- Closes the underside of an upholstered seat, so that neither raw board nor cut edges of the cover show.
- The board is plywood, 342 mm wide at the rear, 312 at the front and 228 long, with its lower edge rounded to 8 mm.
- The cover is wrapped 20 mm under the board, measured from the board's edge, and is stapled about 14 mm in from that edge.
- Four M8 bolts pass through, on a pattern 130 mm across and 144 mm lengthways, centred on the board.
- A steel plate is bolted up against it, so it must be thin and even.
- Indoors. 2,000 a year.

Nothing loads this part except the clamp of the bolted plate, so thin cloth will do: 0.5 mm, cut to a pattern with its holes.

The outline follows the board, drawn in 8 mm all round. There it starts where the board's rounded edge ends, and lies flat. It measures about 325 mm at the rear, 297 at the front and 212 in length.

The cover's wrap reaches 20 mm in, so it hides the outer 12 mm of the cloth. The cover's own cut edge lies over the cloth and stays in view from below, so the part as drawn misses the brief. The row of staples, 14 mm in, goes through both layers, and the backing needs no fastening of its own. The four holes are 10 mm, which gives the M8 bolts a millimetre all round and keeps threads from catching the weave.

To hide that cut edge, the cloth must go on after the cover, over the wrap. Cut to the same outline, it then reaches 12 mm past the edge all round. It needs a row of staples of its own, about 17 mm in from the board's edge and so clear of the cover's row. Its own edge is then bare, so it must be a non-woven cloth, which does not fray.

The part in CadQuery (millimetres):

```python
"""Seat backing."""

import cadquery as cq

REAR = 340
FRONT = 310
LENGTH = 226
BOLTS_X = 130
BOLTS_Y = 144
PAD_CORNER = 25
BOARD_EDGE = 8
VINYL = 1
BACKING = 0.5
TNUT_D = 10


def backing():
    """Cloth under the board; its edge is stapled under the cover's wrap."""
    grow = VINYL - BOARD_EDGE
    y = LENGTH / 2
    return (
        cq.Workplane("XY")
        .polyline([(-REAR / 2, -y), (REAR / 2, -y), (FRONT / 2, y), (-FRONT / 2, y)])
        .close()
        .offset2D(grow, "intersection")
        .extrude(-BACKING)
        .edges("|Z")
        .fillet(PAD_CORNER + grow)
        .rarray(BOLTS_X, BOLTS_Y, 2, 2)
        .hole(TNUT_D)
    )


result = backing()
```
